- Closes the top of a rack's side, above the highest shelf, and keeps a wire mesh panel upright.
- Fits between two 40 mm square slotted posts, 770 mm apart; slot 8.2 mm wide, lips 2.5 mm thick. Its top is to be level with theirs. A 6.5 mm hole through each post, 10 mm below its top, lets a hexagon key reach a screw head in that slot.
- The mesh's upright wires, 4 mm thick, end 2.5 mm above the bar's underside and must be held sideways.
- No shelf hangs on it. The worst load is a person's push of 200 N at mid-length.
- It rides 1.6 m above the floor on a vehicle, so weight counts.
- Need: 400 a year.

Nothing rests on this bar, so it can be the lightest member of the side. A 20 × 20 mm slotted profile weighs 0.4 kg at this length; a 40 mm one would weigh nearly 1.2 kg, carried at the very top.

It is still strong enough to be pushed. 200 N in the middle of 770 mm gives 38.5 N m, and with a section modulus of about 0.75 cm³ that is 51 MPa.

The profile's own slot, 6.2 mm wide and 5.5 mm deep, takes the tips of the 4 mm wires and leaves 3 mm above them, so uneven wires do not lift the bar. Each end is tapped M6, 20 mm deep. A flanged screw there grips behind the lips of the post's slot, and the bar slides to its height before it is tightened. Saw, tap, done.

The part in CadQuery (millimetres):

```python
"""Top bar, drawn standing on end: its length runs up z from 0."""

import cadquery as cq

PROFILE = 40
CORE_TAP_L = 20
BAR = 20
BAR_SLOT_W, BAR_SLOT_DEPTH = 6.2, 5.5
RACK_D = 850
SIDE_RAIL_L = RACK_D - 2 * PROFILE


def mirrored(points):
    """A whole outline from its right half."""
    return [*points, *[(-x, y) for x, y in reversed(points)]]


length = SIDE_RAIL_L
tapped = [0, 1]
size = BAR
half = size / 2

slot = [(BAR_SLOT_W / 2, half + 1), (BAR_SLOT_W / 2, half - 1.6), (5.6, half - 1.6), (5.6, 7.3), (3, half - BAR_SLOT_DEPTH)]
groove = cq.Workplane("XY").polyline(mirrored(slot)).close().extrude(length)

member = (
    cq.Workplane("XY")
    .box(size, size, length, centered=(True, True, False))
    .edges("|Z")
    .fillet(size / 16)
)
for angle in (0, 90, 180, 270):
    member = member.cut(groove.rotate((0, 0, 0), (0, 0, 1), angle))

member = member.cut(cq.Workplane("XY").circle(5 / 2).extrude(length))
for end in tapped:
    member = member.cut(
        cq.Workplane("XY", origin=(0, 0, end * length)).circle(6 / 2).extrude(CORE_TAP_L, both=True)
    )

result = member
```
